Pressed by the maker onto a 2.2 mm hexagonal steel shaft (tolerance h11), this gear passes up to 37 mN m from a toy's gearbox to its legs and also keeps the shaft in place endways. The shaft runs in two bushes whose 5 mm flanges face each other at z -3.1 and 4.7 mm. An 8-tooth pinion (module 0.5, shift +0.4, z 0.6 to 4.6) drives it 4 to 1 from 10 mm away; on the same axis as that pinion, from z -1.9 to 0.6, turns a wheel of 7.8 mm tip radius that must be passed. One goes into each of 100,000 toys a year.

Two jobs meet here: driving the shaft and locating it. The hub reaches from flange to flange, 7.6 mm long with 0.1 mm of float at each end, so the shaft needs no rings.

The 32-tooth wheel lies at z 1.2 to 4, 0.6 mm from the other wheel. Below it the hub narrows to a 3.9 mm sleeve, which passes that wheel's tips with 0.25 mm to spare.

The hexagonal bore grips only inside the thick 5 mm hub. There it is 0.08 mm under size, and still 0.02 mm tight on bar at the low end of h11. Through the thin sleeve it has the shaft's nominal size, so the sleeve isn't stretched.

It is injection moulded in acetal, for low friction at the teeth and flanges. The wheel is cored to a 1.2 mm web. The gate sits on a pad beside the hub, 0.6 mm below the thrust face.

The model, in CadQuery:

```python
"""Output gear. Its hub reaches both bushes, and so locates the cross shaft."""

import math
import cadquery as cq

DRAFT = 0.5
BOSS_DRAFT = 1
SHAFT_AF = 2.2
HEX_GRIP = 0.08  # the maker presses the output gear on against a depth stop
BOX_MODULE = 0.5
BOX_BACKLASH = 0.1
OUTPUT_TEETH = 32
BOX_SHIFT = 0.4  # profile shift: plus on the pinions, minus on the wheels
BOX_WHEEL_RIM = 11.2  # inside diameter
BOX_WHEEL_WEB = 1.2
OUTPUT_WHEEL_X = (1.2, 4)
GEAR_HUB_X = (-3, 4.6)  # the hub's two thrust faces
OUTPUT_HUB_D = 5
OUTPUT_SLEEVE_D = 3.9  # where the hub passes the middle wheel
GATE_PAD = (2, 0.6)  # beside a hub: diameter, and room for the gate's stub under the thrust face


def boss(d, z0, z1, draft=BOSS_DRAFT):
    """A boss of diameter d at z0 that narrows toward z1 by the draft."""
    height = abs(z1 - z0)
    return cq.Workplane(
        obj=cq.Solid.makeCone(
            d / 2,
            d / 2 - height * math.tan(math.radians(draft)),
            height,
            cq.Vector(0, 0, z0),
            cq.Vector(0, 0, math.copysign(1, z1 - z0)),
        )
    )


def involute(angle):
    return math.tan(angle) - angle


def half_tooth(module, teeth, shift, thinning, r):
    """Half the angle that a 20 degree involute tooth takes up at radius r."""
    pressure = math.radians(20)
    base = module * teeth / 2 * math.cos(pressure)
    thickness = module * (math.pi / 2 + 2 * shift * math.tan(pressure)) - thinning
    return thickness / (module * teeth) + involute(pressure) - involute(math.acos(min(base / r, 1)))


def spur(module, teeth, backlash, shift, tip):
    """The outline of a spur gear with a tooth on +x."""
    pitch = module * teeth / 2
    root = pitch + module * (shift - 1.25)
    start = max(root, pitch * math.cos(math.radians(20)))
    middle = 0.6 * start + 0.4 * tip
    foot, waist, top = [half_tooth(module, teeth, shift, backlash / 2, r) for r in (start, middle, tip)]

    def at(r, angle):
        return (r * math.cos(angle), r * math.sin(angle))

    gear = cq.Workplane("XY").moveTo(*at(root, -foot))
    for k in range(teeth):
        a = k * math.tau / teeth
        if k:
            gear = gear.lineTo(*at(root, a - foot))
        gear = (
            gear.lineTo(*at(start, a - foot))
            .threePointArc(at(middle, a - waist), at(tip, a - top))
            .lineTo(*at(tip, a + top))
            .threePointArc(at(middle, a + waist), at(start, a + foot))
            .lineTo(*at(root, a + foot))
        )
    return gear.close()


def box_wheel(teeth):
    return spur(BOX_MODULE, teeth, BOX_BACKLASH, -BOX_SHIFT, BOX_MODULE * (teeth / 2 + 1 - BOX_SHIFT))


def hexagon(across_flats, z0, z1):
    return (
        cq.Workplane("XY", origin=(0, 0, z0))
        .polygon(6, across_flats / math.cos(math.pi / 6))
        .extrude(z1 - z0)
    )


def gate_radius(hub_d):
    """Where the gate's pad stands: against the hub, and outside the face that the hub runs on."""
    return hub_d / 2 + 0.35 * GATE_PAD[0]


wheel = (
    box_wheel(OUTPUT_TEETH)
    .extrude(OUTPUT_WHEEL_X[1] - OUTPUT_WHEEL_X[0])
    .translate((0, 0, OUTPUT_WHEEL_X[0]))
    .cut(boss(BOX_WHEEL_RIM, OUTPUT_WHEEL_X[1], OUTPUT_WHEEL_X[0] + BOX_WHEEL_WEB))
)
base = cq.Workplane("XY", origin=(0, 0, OUTPUT_WHEEL_X[0]))
hub = base.circle(OUTPUT_HUB_D / 2).extrude(GEAR_HUB_X[1] - OUTPUT_WHEEL_X[0])
pad = (
    base.center(0, gate_radius(OUTPUT_HUB_D))
    .circle(GATE_PAD[0] / 2)
    .extrude(GEAR_HUB_X[1] - GATE_PAD[1] - OUTPUT_WHEEL_X[0])
)
sleeve = boss(OUTPUT_SLEEVE_D, OUTPUT_WHEEL_X[0], GEAR_HUB_X[0], DRAFT)

lead = 0.4
mouth = boss(SHAFT_AF - 0.2 + 2 * lead, GEAR_HUB_X[1], GEAR_HUB_X[1] - lead, 45)

result = (
    wheel.union(hub)
    .union(pad)
    .union(sleeve)
    .cut(mouth)
    .cut(hexagon(SHAFT_AF - HEX_GRIP, OUTPUT_WHEEL_X[0], GEAR_HUB_X[1]))
    .cut(hexagon(SHAFT_AF, GEAR_HUB_X[0], OUTPUT_WHEEL_X[0]))  # the thin sleeve isn't stretched
)
```
